- Job: closes the left side of a robotic mower below its flank, and keeps feet off the blades.
- Datum: under the middle of the front axle; x left, y rearward, z up from the ground, in mm.
- Flank above: flat seat at z 131, outer edge at x 203 from y 126, tail corner of radius 140 at (203, 522). Pilot holes for 4.2 mm screws at (180, 160), (180, 270) and (180, 380).
- Rear skirt: carries on the same section from y 412.
- Front wheel: radius 115 about y 0, from x 198 to 248.
- Cutting deck inside: reaches x 191.
- Grass enters from ahead, out to about x 190.
- Room: x up to 250, z from 40.
- Load: a hand lifts half the mower by the lower edge, 85 N over 100 mm.
- Stones, kerbs, wet grass. 20,000 a year.

The skirt gets knocked by kerbs and stones, so it should give and not crack. That points to polypropylene, injection moulded with a 2.5 mm wall; only the slope of the step is thicker, about 3.1 mm and up to 3.5 mm at its front end, and cools last.

A flange at the top, from x 173 to 203, lies under the flank and takes the three screws in 4.6 mm holes. A hand that lifts the lower edge tips this flange about the seat's outer edge, so the screws, 23 mm further in, take about 90 N.

Below z 103 the wall steps outward by 20 to 26 mm over most of its length, which takes the edge further from the blades. The step costs bending: 85 N at a lever of 25 mm over 100 mm of wall gives about 20 MPa, under the roughly 30 MPa at which PP yields.

Ahead, the wall starts at y 124, 9 mm behind the tyre. It turns in only as far as the grass inlet, whose edge leans 4 degrees so that the mould's halves can shut along it.

CAD program (CadQuery, mm):

```python
"""Left skirt."""

import math
import cadquery as cq

SHUT_OFF = 4  # degrees: of steps in a mould's parting
LARGE = (9, 3.3, 4.6)
SKIRT_SCREWS = [(180, 160), (180, 270), (180, 380)]
SKIRT_Z, SKIRT_FOOT, SKIRT_SEAM = 131, 48, 412


def outline(points, z, grow=0.0):
    """A closed wire at height z through corners (x, y, radius), set out by grow."""
    pts = [cq.Vector(p[0], p[1], z) for p in points]
    corners = []
    for k, here in enumerate(pts):
        a, b = (here - pts[k - 1]).normalized(), (pts[(k + 1) % len(pts)] - here).normalized()
        tip = here + cq.Vector(a.y + b.y, -a.x - b.x, 0) * (grow / (1 + a.dot(b)))
        if len(points[k]) < 3:
            corners.append([tip])
            continue
        r = points[k][2] + grow
        half = math.acos(a.dot(b)) / 2
        corners.append([
            tip - a * (r * math.tan(half)),
            tip + (b - a).normalized() * (r / math.cos(half) - r),
            tip + b * (r * math.tan(half)),
        ])
    edges = []
    for one, after in zip(corners, corners[1:] + corners[:1]):
        if len(one) == 3:
            edges.append(cq.Edge.makeThreePointArc(*one))
        edges.append(cq.Edge.makeLine(one[-1], after[0]))
    return cq.Wire.assembleEdges(edges)


def both(half):
    """An outline from its +x half."""
    return [*half, *((-p[0], *p[1:]) for p in half[::-1])]


SKIRT_BAND = both([(203, 126), (203, 182), (203, 522, 140)])
SKIRT_HEM = both([(208, 125), (224, 182), (235, 532, 150)])
SKIRT_STEP = (96.5, 103)


def skirt_body(depth=0.0):
    low, high = SKIRT_STEP
    rings = [
        outline(SKIRT_HEM, SKIRT_FOOT - depth, 0.9 - depth),
        outline(SKIRT_HEM, low - depth, -depth),
        outline(SKIRT_BAND, high - depth, 0.8 - depth),
        outline(SKIRT_BAND, SKIRT_Z - depth, 0.3 - depth),
    ]
    return cq.Workplane(obj=cq.Solid.makeLoft(rings, True))


def skirt_mouth():
    """Where the grass comes in, between the front wheels; its edges lean, as the mould's halves shut along them"""
    return (
        cq.Workplane("XY", origin=(0, 120, 40))
        .rect(384 + 2 * 3, 40 + 2 * 3)
        .extrude(SKIRT_Z - 2.5 - 40, taper=SHUT_OFF)
    )


def skirt():
    opening = (
        cq.Workplane("XY", origin=(0, 100, 120))
        .box(2 * 173, 400, 20, centered=(True, False, False))
        .edges("|Z and >Y")
        .fillet(110)
    )
    screws = (
        cq.Workplane("XY", origin=(0, 0, 120))
        .pushPoints(SKIRT_SCREWS)
        .circle(LARGE[2] / 2)
        .extrude(20)
    )
    return skirt_body().cut(skirt_body(2.5)).cut(opening).cut(skirt_mouth()).cut(screws)


def make_side_skirt_left():
    side = cq.Workplane("XY", origin=(100, 100, 0)).box(
        200, SKIRT_SEAM - 0.3 - 100, 200, centered=False
    )
    return skirt().intersect(side)


result = make_side_skirt_left()
```
